- Turns half a revolution to raise or lower the pallet deck of a pallet inverter by 100 mm. Positions count along the shaft from the machine's middle.
- Pillow bearings, bore 50 mm, at -783 and +783.
- A gearmotor's hollow shaft, bore 50 mm with a keyway, covers -734 to -538. It gives 1,500 N m, at peak 2,300.
- A chain wheel with a 50 mm clamping bush and keyway covers +662 to +707. It passes about half the torque to a second shaft. Its pitch diameter is 162 mm, and the chain pulls square to the rollers' load.
- A crank hub 42 mm wide sits outside each bearing, from 818 to 860. Both cranks must point exactly the same way.
- Each crank's roller runs 91 mm outside its bearing's middle and carries up to 7 kN.
- The motion reverses at every load, with the machine upright or upside down.
- 12 a year.

All the hubs have a 50 mm bore, so the shaft is one plain diameter: C45 bright bar, 1,720 mm long. It is ground to 49.95 mm so that the bearings, chain wheel and gearmotor slide on. The cranks are bored smaller and shrunk on; friction carries their torque and their keys only set the phase.

All four keyways are 14 mm wide and 5.5 mm deep and lie on one line. They are milled in one clamping, which makes both cranks point the same way.

The gearmotor's keyway is 180 mm long. At 1,500 N m the key passes 60 kN; on 3.5 mm of height and 166 mm of straight length that is 103 MPa, at the peak 158. The other three are 40 mm long.

Under the keyway, 44.5 mm remains: 87 MPa in torsion at 1,500 N m, at the peak 133. At a bearing, 7 kN x 91 mm bends the full section with 52 MPa. The chain bends the shaft more: half the torque on a radius of 81 mm pulls 9.2 kN, 113 mm inside the bearing. With the rollers' load square to it that makes 1,160 N m, or 134 MPa under the chain wheel's keyway, at the peak 187. Three quarters of the torque pass there too; together they make an equivalent stress of 175 MPa, at the peak 254. C45 yields at 305 or more, but the load reverses, and against reversed bending a milled keyway halves what C45 bears, from 290 MPa to about 145. At 175 the shaft can crack there in time. It must be made of 42CrMo4, quenched and tempered, which bears about 190 at a keyway and yields at 650. Both ends have 1 mm chamfers for fitting the hubs.

The model, in OpenSCAD:

```openscad
// Rear crank shaft.

$fn = 96;

SIDES = [-1, 1];
SHAFT_CHAMFER = 1;
SHAFT_PLAY = 0.05;  // the shaft is ground so far under the 50 mm bores that slide on it
KEY = [14, 9, 5.5];  // DIN 6885: width, height, depth in the shaft
CRANK_SHAFT_D = 50;
CRANK_X = 818;
CRANK_T = 42;
CRANK_SPROCKET_X = 670;
RELEASE_X = -640;
RELEASE_KEY_L = 180;
CRANK_KEY_L = 40;
CRANK_SPROCKET_W = 16;
CRANK_HUB = [110, 37];

module round_bar(d, start, end) {
    r = d / 2;
    c = SHAFT_CHAMFER;
    rotate([0, 90, 0])
        rotate_extrude()
            polygon([
                [0, start], [r - c, start], [r, start + c],
                [r, end - c], [r - c, end], [0, end]
            ]);
}

module slot(length, width) {
    hull()
        for (s = SIDES)
            translate([s * (length - width) / 2, 0])
                circle(d = width);
}

// Bright bar along x with keyways [middle, length] on top.
module keyed_shaft(d, start, end, keyways, play = 0) {
    width = KEY[0];
    depth = KEY[2];
    difference() {
        round_bar(d - play, start, end);
        for (k = keyways)
            translate([k[0], 0, d / 2 - depth])
                linear_extrude(depth + 1)
                    slot(k[1], width);
    }
}

CRANK_KEYS = [
    for (s = SIDES) [s * (CRANK_X + CRANK_T / 2 - 1), CRANK_KEY_L],
    [CRANK_SPROCKET_X + (CRANK_HUB[1] - CRANK_SPROCKET_W / 2) / 2, CRANK_KEY_L]
];
REAR_CRANK_KEYS = concat(CRANK_KEYS, [[RELEASE_X, RELEASE_KEY_L]]);

keyed_shaft(CRANK_SHAFT_D, -CRANK_X - CRANK_T, CRANK_X + CRANK_T, REAR_CRANK_KEYS, SHAFT_PLAY);
```
